- Fixed inner length of a folding drone arm, clamped in the frame and carrying the fold.
- Datum: its inner end, x outward along the arm's axis.
- Two frame plates, 40 mm apart, grip it above and below. Upright 7.92 mm dowels stand at x = 12 and 84, ±11 across. The upper plate also takes 4.2 mm tapping screws at x = 145, ±11.
- The fold's spigot, 35.8 mm square and 56 long, enters from outside. Its shoulder stops at x = 235. M4 threads in its two upright sides lie 20 and 35 mm in from the shoulder.
- A whip antenna with an M6 stud points down at x = 172.
- Leads of 4.4, 4.4 and 2.8 mm run through to the rotor.
- Proof load: 390 N upward at x = 808.
- Spray. Yearly need: 400.

Bending decides this piece. At the outer dowels the moment is 390 N x 0.724 m = 282 N m. A 40 x 40 x 2 box section keeps about 2,450 mm³ of section modulus after its four dowel holes there, so the stress is 115 MPa, well under the yield of 6063-T6. The same stock section fits the plates outside and the spigot inside with 0.1 mm a side for epoxy, and leaves the leads a dry way through.

It is sawn to 235 mm, then drilled and reamed in a jig. The dowel holes go through both walls, and so do the 4.5 mm holes for the spigot's side screws.

A 2 mm wall is thin for threads. The antenna therefore gets a 9 mm hole for an M6 rivet nut, and the upper plate's screws cut their own thread in 3.4 mm pilots. The root is anodised black.

CAD program (CadQuery, mm):

```python
"""Front root."""

import cadquery as cq

CLEAR = {2: 2.4, 3: 3.4, 4: 4.5, 5: 5.5, 6: 6.6}  # clearance holes, ISO 273
ROOT_LENGTH = 235
ROOT_BOLTS = (12, 84)  # from the root's inner end
ROOT_BOLT_Y = 11
ROOT_EAR_SCREW = 145
TAPPING_PILOT = 3.4
SPIGOT_SCREWS = (20, 35)
BOX, BOX_WALL, BOX_R = 40, 2, 2  # stock box section of rails and arm roots
DOWEL_HOLE = 8
ANTENNA_AT = 172
ANTENNA_NUT_HOLE = 9


def box_section(length, width=BOX, height=BOX):
    """Stock box section along X."""
    bore = cq.Workplane("YZ").rect(width - 2 * BOX_WALL, height - 2 * BOX_WALL).extrude(length)
    return cq.Workplane("YZ").rect(width, height).extrude(length).edges("|X").fillet(BOX_R).cut(bore)


root_bolts = [(x, y) for x in ROOT_BOLTS for y in (-ROOT_BOLT_Y, ROOT_BOLT_Y)]
ROOT_EAR_SCREWS = [(ROOT_EAR_SCREW, y) for y in (-ROOT_BOLT_Y, ROOT_BOLT_Y)]

top = cq.Workplane("XY", origin=(0, 0, BOX / 2))
bottom = cq.Workplane("XY", origin=(0, 0, -BOX / 2))

dowel_holes = top.pushPoints(root_bolts).circle(DOWEL_HOLE / 2).extrude(-BOX)
spigot_holes = (
    cq.Workplane("XZ")
    .pushPoints([(ROOT_LENGTH - x, 0) for x in SPIGOT_SCREWS])
    .circle(CLEAR[4] / 2)
    .extrude(BOX / 2, both=True)
)
antenna_hole = bottom.center(ANTENNA_AT, 0).circle(ANTENNA_NUT_HOLE / 2).extrude(BOX_WALL)
ear_pilots = top.pushPoints(ROOT_EAR_SCREWS).circle(TAPPING_PILOT / 2).extrude(-BOX_WALL)

root = (
    box_section(ROOT_LENGTH)
    .cut(dowel_holes)
    .cut(spigot_holes)
    .cut(antenna_hole)
    .cut(ear_pilots)
)

result = root
```
